Two hydraulic cylinders tilt the fan head of a firefighting robot, and each stands in a fork made of two lugs. The lugs project from an upright steel base plate, 124 × 170 × 10 mm. The cylinder's eye is 26 mm wide, 40 mm across, and turns on a 20 mm pin 51 mm in front of the base's face. At 210 bar the cylinder pushes with 26.4 kN, nearly parallel to the base. A small keeper plate holds the pin; it needs two M6 threads 28 mm apart, 21 mm from the pin's centre towards the base. Heat, spray and grit are normal here. Four lugs go into a robot, 160 a year.

The push runs along the base, so each lug is a short cantilever with 13.2 kN at 51 mm. That is 673 N m at its root. A plate 12 mm thick and 60 mm high has a section modulus of 7,200 mm³ and sees 94 MPa, comfortable for S355 beside a weld. The pin hole bears at 13,200 / (20 × 12) = 55 MPa.

From the root the lug tapers slightly to 56 mm, and its nose is rounded 28 mm from the pin's centre, which leaves 18 mm of plate round the finished hole.

Lugs are laser-cut and welded to the base 28 mm apart, so the eye has 1 mm a side. The two pin holes are reamed in line after welding, since a 20 mm pin would bind in lugs pulled askew. Laser-cut at 20 mm, the holes would leave the reamer nothing to true, so they are cut at 19 mm and brought to 20 mm after welding, with 0.5 mm a side to take up the pull. The M6 keeper threads lie between pin and base, where the plate is deepest.

CAD program (CadQuery, mm):

```python
"""Tilt lug. The origin is on the fan head's tilt axis, with z up: the base's face is at x = -135, and the pin's centre at x = -186, z = -785. The lug reaches from the base toward -x, and y = 0 is the middle of its thickness."""

import cadquery as cq

PLATE = 12
TILT_KEEPER_SCREW = (21, 14)
YOKE_X = (-125, -113)
TILT_FOOT = (-186, -785)
TILT_PIN = 20
REAMING = 1  # left in the pin hole, which is reamed to the pin's size in line after welding
TILT_BASE = (124, 170, 10)
SIDES = (-1, 1)


def make_tilt_lug():
    (x, z), back = TILT_FOOT, YOKE_X[0] - TILT_BASE[2]
    ahead, aside = TILT_KEEPER_SCREW
    return (
        cq.Workplane("XZ")
        .polyline([(back, z - 30), (back, z + 30), (x - 28, z + 28), (x - 28, z - 28)])
        .close()
        .pushPoints([TILT_FOOT])
        .circle((TILT_PIN - REAMING) / 2)
        .pushPoints([(x + ahead, z + s * aside) for s in SIDES])
        .circle(6 / 2)
        .extrude(PLATE / 2, both=True)
        .edges("|Y")
        .edges("<X")
        .fillet(27)
    )


result = make_tilt_lug()
```
